Ten times a year an exoskeleton needs the leg-side plate of its knee fork, which turns an actuator's force into shank torque. Positions are from the knee axis, shank hanging down. The actuator's pin runs in a 10 mm bush, 30.7 mm behind and 32.9 mm below, and brings 564 N, half the peak. A hub with a 24 mm pilot and four M3 threads on a 16.5 mm radius, at 45°, carries the plate. A shank block, reaching up to 111 mm below the axis, takes the torque through two 7 mm pins 118 and 138 mm below. A cuff plate, 44 mm high, is glued on at 128 mm. A 5 mm dowel fixed to the thigh stands 32 mm straight above the axis and travels 90.5° backward round it; the crank must stop it at both ends, against up to 664 N. Across, there are 4 mm between the shank block's face and the fixed bearing ring, and the actuator passes on the other side from the hub.

Everything lies in one plane, so this is a flat plate of 7075-T6, 2.5 mm thick, laser-cut, with the bush and pin holes reamed. The hub's screws are countersunk, because the actuator passes over that face.

An arc slot, 5.4 mm wide at 32 mm radius, guides the dowel. Its ends are the stops. The disc has a radius of only 30 mm, so a 13 mm wide lobe follows the slot and leaves 3.8 mm of metal outside it.

The crank arm ends in an 8.5 mm radius, 3.5 mm round the bush. Inside corners have 2 mm fillets, since the load reverses there.

Below the hub a long window saves weight and stops 3 mm above the shank block. At 94 mm below the axis two strips of 12 mm remain. The moment is 564 N x 45 mm = 25.4 N m, which gives about 27 MPa. On the two pins it makes 25.4 / 0.020 = 1,270 N each, or about 73 MPa on the holes.

The model, in CadQuery:

```python
"""Knee inner crank."""

import math
import cadquery as cq

KNEE_FLEXION = 90.5
KNEE_FRAME_ANGLE = 27
KNEE_CRANK = 45
KNEE_CRANK_ANGLE = 70
KNEE_CRANK_BACK = KNEE_FRAME_ANGLE + 180 - KNEE_CRANK_ANGLE  # crank pins, in degrees back from straight up
CLEAR = {2.5: 2.9, 3: 3.4, 4: 4.5, 5: 5.5, 8: 8.4}
SINK = {3: 6.72, 4: 8.96}  # ISO 10642 heads


def polar(radius, angle):
    return radius * math.cos(math.radians(angle)), radius * math.sin(math.radians(angle))


def circle_of(count, radius, first=0):
    return [polar(radius, first + 360 * k / count) for k in range(count)]


def behind(radius, angle):
    """A point in side view (ahead, up), so many degrees back from straight up."""
    return polar(radius, 90 + angle)


CRANK_BUSH_D = 10
PLATE_T = 2.5
STOP_R = 32
STOP_SLOT_W = 5.4
STOP_LOBE_W = 13
HUB_PILOT_D = 24
HUB_SCREWS = circle_of(4, 16.5, 45)
CROSS_PIN_D = 7
DISC_R, CRANK_TIP_R, CRANK_ROOT_R = 38.5, 8.5, 24
CRANK_FILLET = 2  # where a crank's arm leaves its plate and bends at every step
INNER_DISC_R = 30
CRANK_WINDOW = [((0, -55), 20), ((0, -94), 14)]
SHANK_BLOCK_TOP = -111
SHANK_BLOCK_H = 34
SHANK_PLATE_END, SHANK_PLATE_R, SHANK_PLATE_W, SHANK_PLATE_KNEE = -152, 6, 38, (0, -45)
SHANK_PIN_STEP = 20
CALF_CUFF_Z = SHANK_BLOCK_TOP - SHANK_BLOCK_H / 2


def shift(point, step):
    return point[0] + step[0], point[1] + step[1]


def hull(*rounds):
    """A plate stretched round circles (centre, radius) that follow each other anticlockwise."""
    spans = []
    for (a, ra), (b, rb) in zip(rounds, rounds[1:] + rounds[:1]):
        angle = math.degrees(math.atan2(b[1] - a[1], b[0] - a[0]) - math.acos((ra - rb) / math.dist(a, b)))
        spans.append((shift(a, polar(ra, angle)), shift(b, polar(rb, angle)), angle))
    outline = cq.Workplane("XY").moveTo(*spans[0][0])
    for (_, end, angle), (following, _, onward), (centre, r) in zip(spans, spans[1:] + spans[:1], rounds[1:] + rounds[:1]):
        middle = shift(centre, polar(r, angle + (onward - angle) % 360 / 2))
        outline = outline.lineTo(*end).threePointArc(middle, following)
    return outline.close().extrude(PLATE_T)


KNEE_PIN = behind(KNEE_CRANK, KNEE_CRANK_BACK)
STOP_END = behind(STOP_R, KNEE_FLEXION)


def pair(z, pitch):
    return [(0, z - pitch / 2), (0, z + pitch / 2)]


def shank_plate_foot(width):
    return [((side * (width / 2 - SHANK_PLATE_R), SHANK_PLATE_END + SHANK_PLATE_R), SHANK_PLATE_R) for side in (-1, 1)]


def lobed_disc(radius):
    """A small disc with a lobe round the slot of the stop pin."""
    r = STOP_LOBE_W / 2
    lean = math.degrees(math.acos((radius - r) / STOP_R))
    start = behind(radius, -lean)
    return (
        cq.Workplane("XY")
        .moveTo(*start)
        .lineTo(*shift((0, STOP_R), behind(r, -lean)))
        .threePointArc(shift((0, STOP_R), behind(r, -lean / 2)), (0, STOP_R + r))
        .threePointArc(behind(STOP_R + r, KNEE_FLEXION / 2), behind(STOP_R + r, KNEE_FLEXION))
        .threePointArc(
            shift(STOP_END, behind(r, KNEE_FLEXION + lean / 2)),
            shift(STOP_END, behind(r, KNEE_FLEXION + lean)),
        )
        .lineTo(*behind(radius, KNEE_FLEXION + lean))
        .threePointArc(behind(radius, KNEE_FLEXION / 2 + 180), start)
        .close()
        .extrude(PLATE_T)
    )


def stop_slot(width):
    """The travel of the stop pin."""
    r = width / 2
    return (
        cq.Workplane("XY")
        .moveTo(0, STOP_R + r)
        .threePointArc(behind(STOP_R + r, KNEE_FLEXION / 2), behind(STOP_R + r, KNEE_FLEXION))
        .threePointArc(shift(STOP_END, behind(r, KNEE_FLEXION + 90)), behind(STOP_R - r, KNEE_FLEXION))
        .threePointArc(behind(STOP_R - r, KNEE_FLEXION / 2), (0, STOP_R - r))
        .threePointArc((r, STOP_R), (0, STOP_R + r))
        .close()
        .extrude(PLATE_T)
    )


SHANK_PINS = pair(CALF_CUFF_Z, SHANK_PIN_STEP)

knee = (SHANK_PLATE_KNEE, DISC_R - SHANK_PLATE_R)
plate = hull(((0, 0), INNER_DISC_R), knee, *shank_plate_foot(SHANK_PLATE_W), knee)
arm = hull(((0, 0), CRANK_ROOT_R), (KNEE_PIN, CRANK_TIP_R))
part = plate.union(lobed_disc(INNER_DISC_R)).union(arm)

# the sharp re-entrant corners above and below the arm
part = (
    part.edges("|Z")
    .edges(
        cq.selectors.NearestToPointSelector((-30.7, -11.1, PLATE_T / 2))
        + cq.selectors.NearestToPointSelector((-32.3, -41.3, PLATE_T / 2))
    )
    .fillet(CRANK_FILLET)
)

part = part.cut(stop_slot(STOP_SLOT_W)).cut(hull(*CRANK_WINDOW))

top = cq.Plane(origin=(0, 0, PLATE_T), xDir=(1, 0, 0), normal=(0, 0, 1))
result = (
    part.copyWorkplane(cq.Workplane(top))
    .pushPoints([(0, 0)])
    .hole(HUB_PILOT_D)
    .copyWorkplane(cq.Workplane(top))
    .pushPoints(HUB_SCREWS)
    .cskHole(CLEAR[3], SINK[3], 90)
    .copyWorkplane(cq.Workplane(top))
    .pushPoints([KNEE_PIN])
    .hole(CRANK_BUSH_D)
    .copyWorkplane(cq.Workplane(top))
    .pushPoints(SHANK_PINS)
    .hole(CROSS_PIN_D)
)
```
